Needed: the foot-side socket of a prosthetic ankle's universal joint, 5 a year. It passes the wearer's weight into a flexible plate. Datum: the plate's top face, on the joint's axis.

- The joint's lower stub has a 21.95 mm round hub that ends in a square pyramid, 16.4 mm across its end and 10 mm high, with faces undercut by 14°. That end points down and sits 2 mm above the datum.
- The stub must be held without play, and come out for service.
- The plate has four M6 bolts on a 36 mm square, with nuts on top.
- The joint's centre is 28 mm up; stay under 25 mm. The joint's upper half tilts up to 40° about that centre. Its ears then dip to 16.7 mm above the datum, within 12 mm of the axis, and must not touch.
- Load: 3,400 N down the axis. Meanwhile two ropes lift the plate 57 mm behind the axis, with 1,210 N each at every push-off and 1,300 N at overload.
- Dry indoor air, some sweat.

The weight is the easy load. The hard one is the plate, which bends upward and pries the flange's rear edge: 2 × 1,210 N × 32 mm = 77 N·m. I estimate 440 MPa beside the rear bolts, and about 470 at overload. That rules out aluminium, so I use 42CrMo4 bar bought hardened and tempered to a yield of 650 MPa. A load test must confirm the estimate.

That stress returns with every step, so fatigue rules, not yield: it swings 220 MPa either side of a mean of 220. Machined bar of 900 MPa tensile strength bears about 310 MPa fully reversed, and 220/310 + 220/900 = 0.95, where 1 is the limit. The nickel plating comes on top and can take a third off those 310 MPa: 220/207 + 220/900 = 1.31. So the flange as drawn is too weak for a push-off at every step, and the holes' edges make it worse.

It must become 8 mm thick. The stress falls with the square of the thickness, to 440 × (6/8)² = 248 MPa, and 124/207 + 124/900 = 0.74. Each set screw then needs a shallow groove across the flange to get in, midway between two bolts. The holes' edges still come on top, so the load test must be a repeated one: two million push-offs at 1,210 N a rope, then the overload, on a plated sample with the 8 mm flange, before anyone walks on this part.

The flange is 50 mm square and, as drawn, 6 mm thick, with a 1.5 mm fillet into a 37 mm collar. Collar and socket are turned in line, then the flange is milled square. Nickel plating keeps sweat off the steel.

The 22 mm bore takes the hub with 0.05 mm of play, over a 2 mm floor. Four M8 set screws, tilted by the pyramid's own 14°, meet its faces squarely and draw it down onto the floor. The collar leaves 7.5 mm of wall for their threads. The bore's top 7 mm opens to 28 mm, which leaves the upper ears 1.7 mm below and 2 mm around.

The part in CadQuery (millimetres):

```python
"""Joint base."""

import math
import cadquery as cq

CLEAR = {2.5: 2.9, 3: 3.4, 4: 4.5, 5: 5.5, 6: 6.6}
BREAK = 0.5
FLANGE = 50
FLANGE_HOLES = 36
FLANGE_R = (FLANGE - FLANGE_HOLES) / 2
PYRAMID_AF, PYRAMID_H = 16.4, 10
YOKE_ANGLE = 14  # undercut of the stub's faces, and tilt of the set screws
SOCKET_D = 22
RECEIVER_D = 37
SET_SCREW_L = 12
BASE_H, BASE_FLOOR, BASE_MOUTH, BASE_MOUTH_H = 22, 2, 28, 7
BASE_T, BASE_FILLET = 6, 1.5  # the plate pries this flange with 77 N m: 440 MPa beside the rear bolts, in bar that is sold hardened and tempered to a yield of 650; fatigue asks for 8 mm


def pyramid_neck(angle, depth=PYRAMID_H):
    """From the axis to a face, so far from the pyramid's end."""
    return PYRAMID_AF / 2 - depth * math.tan(math.radians(angle))


def set_screw_ways(floor, gap=0, angle=YOKE_ANGLE):
    """Tip and outward way of the four set screws of a receiver that opens upward; its floor lies at z = floor, a gap under the pyramid's end."""
    r, out, up = pyramid_neck(angle, PYRAMID_H / 2 - gap), math.cos(math.radians(angle)), math.sin(math.radians(angle))
    return [((r * x, r * y, floor + PYRAMID_H / 2), (out * x, out * y, up)) for x, y in ((1, 0), (0, 1), (-1, 0), (0, -1))]


def base_bore():
    wide, socket, step = BASE_MOUTH / 2, SOCKET_D / 2, BASE_H - BASE_MOUTH_H
    return [(wide + BREAK, BASE_H), (wide, BASE_H - BREAK), (wide, step), (socket + BREAK, step), (socket, step - BREAK), (socket, BASE_FLOOR)]


flange = (
    cq.Workplane("XY")
    .rect(FLANGE, FLANGE)
    .extrude(BASE_T)
    .edges("|Z")
    .fillet(FLANGE_R)
)

r = RECEIVER_D / 2
collar = (
    cq.Workplane("XZ")
    .moveTo(0, BASE_H)
    .lineTo(r - 1, BASE_H)
    .lineTo(r, BASE_H - 1)
    .lineTo(r, BASE_T + BASE_FILLET)
    .threePointArc(
        (r + BASE_FILLET * (1 - math.sqrt(0.5)), BASE_T + BASE_FILLET * (1 - math.sqrt(0.5))),
        (r + BASE_FILLET, BASE_T),
    )
    .lineTo(FLANGE / 2 - 1, BASE_T)
    .lineTo(FLANGE / 2 - 1, 0)
    .lineTo(0, 0)
    .close()
    .revolve(360, (0, 0, 0), (0, 1, 0))
)

bore = (
    cq.Workplane("XZ")
    .polyline([*base_bore(), (0, BASE_FLOOR), (0, BASE_H)])
    .close()
    .revolve(360, (0, 0, 0), (0, 1, 0))
)

bolts = (
    cq.Workplane("XY")
    .rarray(FLANGE_HOLES, FLANGE_HOLES, 2, 2)
    .circle(CLEAR[6] / 2)
    .extrude(BASE_T)
)

base = flange.union(collar).cut(bore).cut(bolts)

for tip, out in set_screw_ways(BASE_FLOOR):
    plane = cq.Plane(origin=tip, xDir=(-out[1], out[0], 0), normal=out)
    base = base.cut(cq.Workplane(plane).circle(8 / 2).extrude(SET_SCREW_L + 2))

result = base
```
